A 40 × 40 mm fan in a bench instrument must draw air only through the filtered inlet below it, and this part closes the gap between them. From the middle of the inlet, its five slots take up 34 × 36 mm of a flat plastic land of 69 × 59 mm; the fan's frame, with a bore of 37.4 mm, faces the land 6.5 mm above it and carries four screw heads, 5.7 mm across and 1.7 mm high, at ±16 mm both ways, while two snap hooks need the land beyond 27.5 mm to the left and right. Fan and land meet only when the housing is closed, so nobody can reach the joint then; the air is at 18 to 30 °C, and the yearly need is 800.

The joint closes out of reach, so the seal has to find its own height. A ring of soft foam does that: it is 10 mm high when free and is squeezed to 6.5 mm, or by 35%. It is die-cut from self-adhesive sheet and stuck to the land beforehand, so it cannot shift as the housing closes.

The opening is 38 × 38 mm. That clears the outer edges of the screw heads, at 18.85 mm from the middle, and leaves all five air slots inside. Only 1 mm of the fan's frame then lies on the foam along each side. The ring is therefore 8 mm wide, and its outer 7 mm stays unsqueezed and stands up round the fan's sides, which helps if the fan sits a little off centre.

The outside is 54 × 54 mm, so the foam ends 27 mm from the middle and leaves the snap hooks free to bend.

CAD program (build123d, mm):

```python
"""Fan gasket."""

from build123d import *

CUT = Mode.SUBTRACT


def block(xs, ys, zs, r=0, taper=0, mode=Mode.ADD):
    """A box from the first z to the second, with upright corners of radius r."""
    with BuildSketch(Plane.XY.offset(zs[0])) as plan:
        with Locations((sum(xs) / 2, sum(ys) / 2)):
            Rectangle(abs(xs[1] - xs[0]), abs(ys[1] - ys[0]))
        if r:
            fillet(plan.vertices(), r)
    extrude(plan.sketch, zs[1] - zs[0], taper=taper, mode=mode)


def span(size, middle=0):
    return middle - size / 2, middle + size / 2


with BuildPart() as gasket:
    block(span(54), span(54), (0, 10), 3)
    block(span(38), span(38), (0, 10), 2, mode=CUT)

result = gasket.part
```
